Under a mobile platform's tray hangs an enclosure for its electrics, two a year. From its middle, M5 screws into the tray sit at (±151, ±210) mm; they also clamp a 318 x 460 x 5 mm equipment panel that goes in from below with units up to 96 mm high. At the tray, neighbours stand at x -169 and x 168. The first slopes back, past x -182 from 52 mm down; the second ends 18 mm down.

The wall at -x takes two cable plates for cut-outs of 112 x 28 mm, at y ±110 and 93 mm down, and an M5 earth point. The wall at +x takes a switch and a socket, at y -72 and -180, 47 mm down, each needing a 24 mm hole and M4 screws 22 mm to each side. An inverter inside, at y 97, makes 230 V and sheds up to about 100 W. A flat cover closes the underside; the air is dry but dusty.

The panel enters from below, so the mouth must be the full inside size. I turn the lower flanges outward; turned inward, their 17 mm would block it.

The box is one laser-cut blank of 2 mm 5052-H32. The four flanges are bent first, then the four walls. Over the walls it is 330 x 472 x 120 mm, and over the flanges 364 x 506 mm: 330 fits between the neighbours, the flanges lie below them, and 113 mm remains below the panel for 96 mm units. The top is a 24 mm rim round an open window. It is clamped between panel and tray, so the sheet does not carry the panel's weight.

Three walls have eight vent slots each, 6 x 50 mm. Those in the +x wall lie beside the inverter. The corners stay unwelded. The walls stand 0.2 mm apart each way, which with their broken edges leaves a slit of 0.7 mm, and about 6 mm where the flanges bend away at the cover. That will do in a dry place, but it lets in dust, as the vents do. The vents have no filters, so dust must be cleaned out regularly.

Ten holes in the flanges take M4 clinch nuts for the cover, since 2 mm of aluminium is too thin for threads that are used often. Cut edges are brushed before anodising. The anodising insulates, so it must be taken off inside the wall round the earth point, under the lug, or the box is not safely earthed.

The part in CadQuery (millimetres):

```python
"""Switch box. The origin is the middle of the face against the tray, and z points down."""

import cadquery as cq

SIDES = (-1, 1)
CLEAR = {3: 3.4, 4: 4.5, 5: 5.5, 6: 6.6, 8: 9}
EDGE_BREAK = 0.3  # chamfer on the cut edges


def grid(xs, ys):
    return [(x, y) for x in xs for y in ys]


UNIT_SCREWS = 44
BOX = (330, 472, 120)
BOX_T = 2
BOX_RIM, BOX_FLANGE, BOX_GAP, BOX_SCREWS = 24, 17, 0.2, grid((-151, 151), (-210, 210))
COVER_OUT = 10
COVER_SCREWS = grid([s * (BOX[0] / 2 + COVER_OUT) for s in SIDES], (-200, 0, 200)) + grid((-100, 100), [s * (BOX[1] / 2 + COVER_OUT) for s in SIDES])
ENTRY = (112, 28)
ENTRY_Y = 110
ENTRY_Z = 93
WALL_UNITS, WALL_UNIT_Z, WALL_HOLE = {"Main switch": -72, "Charge socket": -180}, 47, 24  # y; in the wall at +x, worked from outside
VENT, VENT_PITCH, VENT_Z = (6, 50), 16, 60
BOX_EARTH = (10, 95)
POWER_ROW = 83
INVERTER_AT = (POWER_ROW, 97)

CLINCH_NUTS = {4: (5.4, 7.9), 5: (6.4, 8.7)}  # hole, outside
BOX_BEND = 2 * BOX_T  # outside radius
BOX_WALLS = {turn: (BOX[1 - k % 2] / 2, BOX[k % 2]) for k, turn in enumerate((0, 90, 180, 270))}  # turn from +y: reach, length


def box_rim():
    """What lies against the tray."""
    opening = (
        cq.Workplane("XY")
        .rect(BOX[0] - 2 * BOX_RIM, BOX[1] - 2 * BOX_RIM)
        .extrude(BOX_T)
        .edges("|Z")
        .fillet(10)
    )
    screws = cq.Workplane("XY").pushPoints(BOX_SCREWS).circle(CLEAR[5] / 2).extrude(BOX_T)
    return (
        cq.Workplane("XY")
        .rect(BOX[0] - 2 * BOX_BEND, BOX[1] - 2 * BOX_BEND)
        .extrude(BOX_T)
        .cut(opening)
        .cut(screws)
    )


def rim_bend(reach, length):
    """The bend between the rim and a wall, before it is turned from +y."""
    return (
        cq.Workplane("YZ")
        .moveTo(reach - BOX_RIM / 4, 0)
        .lineTo(reach - BOX_BEND, 0)
        .tangentArcPoint((reach, BOX_BEND), relative=False)
        .lineTo(reach, BOX_RIM / 4)
        .lineTo(reach - BOX_T, BOX_RIM / 4)
        .lineTo(reach - BOX_T, BOX_BEND)
        .tangentArcPoint((reach - BOX_BEND, BOX_T), relative=False)
        .lineTo(reach - BOX_RIM / 4, BOX_T)
        .close()
        .extrude(length / 2 - BOX_BEND, both=True)
    )


def wall_windows(turn, reach):
    """Vents and cable entries. Air passes the inverter from the wall at +y to the wall at +x."""
    if turn == 90:
        return (
            cq.Workplane("XZ", origin=(0, reach, 0))
            .pushPoints(grid((-ENTRY_Y, ENTRY_Y), (ENTRY_Z,)))
            .rect(*ENTRY)
            .extrude(BOX_T)
            .edges("|Y")
            .fillet(4)
        )
    middle = -INVERTER_AT[1] if turn == 270 else 0
    return (
        cq.Workplane("XZ", origin=(middle, reach, VENT_Z))
        .rarray(VENT_PITCH, 1, 8, 1)
        .slot2D(VENT[1], VENT[0], 90)
        .extrude(BOX_T)
    )


def wall_holes(wall, reach, d, spots):
    """Round holes, along the wall and down from the tray."""
    return wall.cut(cq.Workplane("XZ", origin=(0, reach, 0)).pushPoints(spots).circle(d / 2).extrude(BOX_T))


def wall_length(length):
    return length - 2 * BOX_T - 2 * BOX_GAP


def box_wall(turn):
    """A wall with its flange, before it is turned from +y. Brushing breaks the cut edges at its ends, along the flange and round vents and windows."""
    reach, length = BOX_WALLS[turn]
    wall = (
        cq.Workplane("YZ")
        .moveTo(reach - BOX_T, BOX_BEND)
        .lineTo(reach - BOX_T, BOX[2] - BOX_BEND)
        .tangentArcPoint((reach - BOX_T + BOX_BEND, BOX[2]), relative=False)
        .lineTo(reach + BOX_FLANGE, BOX[2])
        .lineTo(reach + BOX_FLANGE, BOX[2] - BOX_T)
        .lineTo(reach + BOX_T, BOX[2] - BOX_T)
        .tangentArcPoint((reach, BOX[2] - BOX_BEND), relative=False)
        .lineTo(reach, BOX_BEND)
        .close()
        .extrude(wall_length(length) / 2, both=True)
    )
    # ends and flange, but not the edge at the rim
    wall = wall.faces("<X or >X or >Y").edges("not <Z").chamfer(EDGE_BREAK)

    # vents and windows
    wall = (
        wall.cut(wall_windows(turn, reach))
        .edges("not |Y")
        .filter(
            lambda edge: 2 * BOX_BEND < edge.Center().z < BOX[2] - 2 * BOX_BEND
            and abs(edge.Center().x) < length / 2 - BOX_BEND
        )
        .chamfer(EDGE_BREAK)
    )

    if turn == 90:
        wall = wall_holes(wall, reach, CLINCH_NUTS[5][0], [BOX_EARTH])
    if turn == 270:
        units = [-y for y in WALL_UNITS.values()]
        wall = wall_holes(wall, reach, WALL_HOLE, [(x, WALL_UNIT_Z) for x in units])
        wall = wall_holes(wall, reach, CLEAR[4], [(x + s * UNIT_SCREWS / 2, WALL_UNIT_Z) for x in units for s in SIDES])
    return wall


piece = box_rim()
for turn, (reach, length) in BOX_WALLS.items():
    side = rim_bend(reach, length).union(box_wall(turn))
    piece = piece.union(side.rotate((0, 0, 0), (0, 0, 1), turn))

cover_holes = (
    cq.Workplane("XY", origin=(0, 0, BOX[2] - BOX_T))
    .pushPoints(COVER_SCREWS)
    .circle(CLINCH_NUTS[4][0] / 2)
    .extrude(BOX_T)
)

result = piece.cut(cover_holes)
```
